We need the piece that carries an 80 mm servo motor on the back of a planetary gearbox and keeps it centred. Measure from the motor's face.

- Motor: pilot 70 mm, 3 high; four M6 screws on a 90 mm circle, on the diagonals; about 3 kg.
- Gearbox: a round 80 mm face at 33.7 mm. A 51.98 mm boss stands 5.5 mm out of it toward the motor. Four M4 threads, 7 deep, lie on a 62 mm circle, on the diagonals.
- Inside, a clamp turns within a 44 mm circle. Its two screws lie at 21.7 mm, 14.5 mm to either side of the axis, and face opposite flats. Seen square on to either flat, with the motor below, the screw is to the right of the axis. A fitter must reach them with a 4 mm hexagon key while the motor is on.

Torque is 7.2 N m at peak and 45 N m in an emergency stop. Stay within 80 mm square, light, and tight against hose water. 2,000 a year.

Low mass and modest torque point to aluminium 6061-T6. Sawn from 80 mm square bar, the piece has its four flats already. The 70 mm recess and the 52 mm bore are turned in one chucking, so motor and gearbox share an axis. The corners are turned to 107 mm and fall away on a sphere of 65 mm radius into the round face behind.

The recess is 5 mm deep, which clears the 3 mm pilot. Four counterbores go 4.7 mm below its floor, so 4 mm screw heads lie 0.7 mm under it. M4 x 30 screws then reach 6 mm into the gearbox. The motor's M6 threads are 12 mm deep, with 7 mm of metal between them and the recess.

Two 8 mm side holes lead a key to the clamp screws. Their outer 6 mm open to 10 mm, with a countersunk mouth, for sealing plugs.

Both end faces are plain, with no groove for a seal. Joined dry, they would let hose water in, so both are degreased and bolted up on anaerobic flange sealant. The motor's is an unbroken bead round the recess, inside the four M6 screws, where the land is at least 4 mm wide. The gearbox's is a thin film over the whole round face, since water that reached an M4 hole would run through it into the recess. The sealant must cure before any hosing, and a change of motor needs a fresh bead.

The part in FreeCAD (millimetres):

```python
"""Motor adapter. Both end faces are plain: anaerobic flange sealant keeps water out of their joints."""

import math
import FreeCAD as App
import Part
from FreeCAD import Vector

FRAME = 80  # across the adapter's flats, and the diameter of the round body
EDGE = 0.5  # chamfer of the outer edges
LEAD = 0.3  # lead-in of small seats and holes
PITCH = {3: 0.5, 4: 0.7, 5: 0.8, 6: 1.0}
CLEAR = {3: 3.4, 4: 4.5, 5: 5.3}
COUNTERBORE = {3: 6, 4: 7.5, 5: 9}
RUN_OUT = 2.5  # pitches of tap hole below a blind thread
POINT = 140  # angle of the drills' points
PLUG_L = 6
ADAPTER_L = 33.7
CORNER_D = 107
DOME_R, BLEND_R = 65, 1  # the corners fall away on a sphere, which blends into the round body
DOME_Z = ADAPTER_L - math.sqrt((DOME_R + BLEND_R) ** 2 - (FRAME / 2 + BLEND_R) ** 2)  # the sphere's centre
CORNER_L = DOME_Z + math.sqrt(DOME_R**2 - (CORNER_D / 2) ** 2)
BLEND_D = (FRAME + 2 * BLEND_R) * DOME_R / (DOME_R + BLEND_R)
BLEND_Z = DOME_Z + (ADAPTER_L - DOME_Z) * DOME_R / (DOME_R + BLEND_R)
CLAMP_X, CLAMP_OFFSET = 21.7, 14.5  # the side holes, and the clamp screws behind them
PLUG_D, PLUG_MOUTH = 10, 1
KEYHOLE_D = 8  # for the hexagon key, behind the plug
RECESS_D, RECESS_DEPTH = 70, 5  # H7, for the pilot of an 80 mm servo flange
MOTOR_PCD, MOTOR_THREAD, MOTOR_THREAD_L = 90, 6, 12  # the same flange's four screws
ADAPTER_BORE = 52
ADAPTER_PCD, ADAPTER_SCREWS, ADAPTER_SCREW_L, ADAPTER_SCREW_IN = 62, 4, 30, 6
ADAPTER_HEAD_Z = ADAPTER_L + ADAPTER_SCREW_IN - ADAPTER_SCREW_L
DIAGONAL = 45  # the motor's screws and the gearbox's lie on the diagonals
SCREW = 4
CLAMP_SEAT = 6.5
UP = Vector(0, 0, 1)


def boss(d, z0, z1):
    """A round step on the axis."""
    return Part.makeCylinder(d / 2, z1 - z0, Vector(0, 0, z0))


def rims(piece, *places):
    """The circular edges about the axis at these (diameter, height)."""
    return [e for e in piece.Edges if isinstance(e.Curve, Part.Circle) for d, z in places
            if abs(e.Curve.Radius - d / 2) < 1e-4 and (e.Curve.Center - Vector(0, 0, z)).Length < 1e-4]


def arc(start, end, centre, r):
    """The shorter arc about a centre."""
    middle = centre + ((start - centre) + (end - centre)).normalize() * r
    return Part.Arc(start, middle, end).toShape()


def polar(shape, count, start=0):
    """Copies of a shape, evenly spaced about the axis."""
    return [shape.rotated(Vector(0, 0, 0), UP, start + i * 360 / count) for i in range(count)]


def plain_hole(pos, way, d, depth, mouth=0):
    """A flat-bottomed hole that goes in from pos, with a chamfered mouth."""
    hole = Part.makeCylinder(d / 2, depth, pos, way)
    if mouth:
        hole = hole.fuse(Part.makeCone(d / 2 + mouth, d / 2, mouth, pos, way))
    return hole


def point_length(d):
    return d / 2 / math.tan(math.radians(POINT / 2))


def drilled_hole(pos, way, d, depth, mouth=0):
    point = Part.makeCone(d / 2, 0, point_length(d), pos + way * depth, way)
    return plain_hole(pos, way, d, depth, mouth).fuse(point)


def tapped_hole(pos, way, d, depth):
    drilled = drilled_hole(pos, way, d - PITCH[d], depth + RUN_OUT * PITCH[d])
    return drilled.fuse(plain_hole(pos, way, d, depth, LEAD))


top = Vector(FRAME / 2, 0, ADAPTER_L)
corner = Vector(CORNER_D / 2, 0, CORNER_L)
blend = Vector(BLEND_D / 2, 0, BLEND_Z)
lines = Part.makePolygon([top, Vector(0, 0, ADAPTER_L), Vector(0, 0, 0), Vector(CORNER_D / 2, 0, 0), corner])
dome_arc = arc(corner, blend, Vector(0, 0, DOME_Z), DOME_R)
blend_arc = arc(blend, top, Vector(FRAME / 2 + BLEND_R, 0, ADAPTER_L), BLEND_R)
profile = Part.Face(Part.Wire(lines.Edges + [dome_arc, blend_arc]))
adapter = profile.revolve(Vector(0, 0, 0), UP, 360)
frame = Part.makeBox(FRAME, FRAME, 3 * ADAPTER_L, Vector(-FRAME / 2, -FRAME / 2, -1.5 * ADAPTER_L))
adapter = adapter.common(frame).removeSplitter()
adapter = adapter.makeChamfer(EDGE, [e for e in adapter.Edges if abs(e.CenterOfMass.z) < 1e-4])

adapter = adapter.cut(boss(RECESS_D, 0, RECESS_DEPTH))
adapter = adapter.cut(boss(ADAPTER_BORE, 0, ADAPTER_L)).removeSplitter()
adapter = adapter.makeChamfer(
    EDGE, rims(adapter, (RECESS_D, 0), (ADAPTER_BORE, RECESS_DEPTH), (ADAPTER_BORE, ADAPTER_L)))

motor_hole = tapped_hole(Vector(MOTOR_PCD / 2, 0, 0), UP, MOTOR_THREAD, MOTOR_THREAD_L)
for hole in polar(motor_hole, 4, DIAGONAL):
    adapter = adapter.cut(hole)

seat = Vector(ADAPTER_PCD / 2, 0, RECESS_DEPTH)
screw_hole = plain_hole(seat, UP, CLEAR[SCREW], ADAPTER_L).fuse(
    plain_hole(seat, UP, COUNTERBORE[SCREW], ADAPTER_HEAD_Z - RECESS_DEPTH))
for hole in polar(screw_hole, ADAPTER_SCREWS, DIAGONAL):
    adapter = adapter.cut(hole)

side, inward = Vector(FRAME / 2, CLAMP_OFFSET, CLAMP_X), Vector(-1, 0, 0)
side_hole = plain_hole(side, inward, KEYHOLE_D, FRAME / 2 - CLAMP_SEAT).fuse(
    plain_hole(side, inward, PLUG_D, PLUG_L, PLUG_MOUTH))
for hole in polar(side_hole, 2):
    adapter = adapter.cut(hole)

result = adapter.removeSplitter()
Part.show(result)
```
